Inside a prosthetic thumb, a gearmotor turns this screw to move a bronze nut, which closes and opens the thumb. Counting from the flat end of a hardened 4 mm roller that takes the closing thrust, a 3.05 mm bush reaches to 2 mm, the M4 × 0.7 nut, 5 mm long, works between 4.5 and 17 mm, and a bush of 4.05 mm bore and 7.95 mm outside, which takes the opening thrust, begins at 23.15 mm; the motor's 1.46 mm thick tang reaches up to 26.85 mm inside a 4.6 mm hole. The closing thrust is up to 690 N, the motor stalls at 100 mN m, everything runs in grease, and we need 1,000 a year.

Thrust against the roller decides the material. A flat tip would bear on its edge as soon as it tilted, so I crown it to a 20 mm radius. Under 690 N the contact sees about 1,600 MPa, which calls for hardened steel. The screw is turned from stainless 420, hardened, and ground on its running faces.

- The tip runs in its bush at 2.98 mm diameter. This is the thinnest section under the closing thrust, and sees 690 / 7.0 = 99 MPa.
- The thread reaches from 2.6 to 21.15 mm, beyond both ends of the nut's travel.
- A 1.2 mm relief lets the threading tool run out before the collar.
- The 5 mm collar sits on the lower bush and passes the opening thrust to it.
- The 3.97 mm journal runs on into the motor's nose. Its slot is 2.3 mm deep and leaves the tang 0.5 mm of end play, so the screw never pushes on the motor's shaft.

CAD program (CadQuery, mm):

```python
"""Thumb lead screw. Its tip meets the roller at z = -10.5; distances from the roller run from there toward -z."""

import cadquery as cq

PIVOT_D = 3
FORK_SEAT = -11.5
FORK_PILOT = 1.2
HOUSING_END = -46
LOW_BEARING = (4, 8, 3)
BUFFER_GAP = 0.85
TIP_BUSH_L = 2
TIP_BUSH_SUNK = 0.2
TIP_CROWN_R = 20
SCREW_D = 4
SCREW_COLLAR_D = 5
SCREW_COLLAR_H = 0.8
SCREW_RELIEF = 1.2
TANG_T = 1.5
TANG_L = 2.3
NOSE_THREAD = 2.5
PILOT_Z = FORK_SEAT - FORK_PILOT
SCREW_TOP, SCREW_TIP = PILOT_Z - 0.4, PILOT_Z + TIP_BUSH_SUNK + TIP_BUSH_L
LOW_BEARING_Z = HOUSING_END + NOSE_THREAD + BUFFER_GAP
SCREW_COLLAR_Z = LOW_BEARING_Z + LOW_BEARING[2]
SCREW_END = LOW_BEARING_Z - 2.5
THUMB_SHORT = 6


def lead_screw_profile(short=0):
    top, low, r, z, foot = PIVOT_D / 2 - 0.01, LOW_BEARING[0] / 2 - 0.015, SCREW_D / 2, SCREW_COLLAR_Z + short, SCREW_END + short
    end, root, collar = SCREW_TIP, 1.5, z + SCREW_COLLAR_H
    return [(low - 0.3, foot), (low, foot + 0.3), (low, z), (SCREW_COLLAR_D / 2, z), (SCREW_COLLAR_D / 2, collar), (root, collar), (root, collar + SCREW_RELIEF),
            (r, collar + SCREW_RELIEF), (r, SCREW_TOP - 0.15), (r - 0.15, SCREW_TOP), (top, SCREW_TOP), (top, end - 0.3), (top - 0.3, end)]


short = THUMB_SHORT

foot = SCREW_END + short
crown = cq.Workplane("XY", origin=(0, 0, SCREW_TIP - TIP_CROWN_R)).sphere(TIP_CROWN_R)
tang = cq.Workplane("XY", origin=(0, 0, foot)).box(6, TANG_T, TANG_L, centered=(True, True, False))

screw = (
    cq.Workplane("XZ")
    .polyline([(0, foot), *lead_screw_profile(short), (0, SCREW_TIP)])
    .close()
    .revolve(360, (0, 0), (0, 1))
    .intersect(crown)
    .cut(tang)  # takes the gearhead's tang
)

result = screw
```
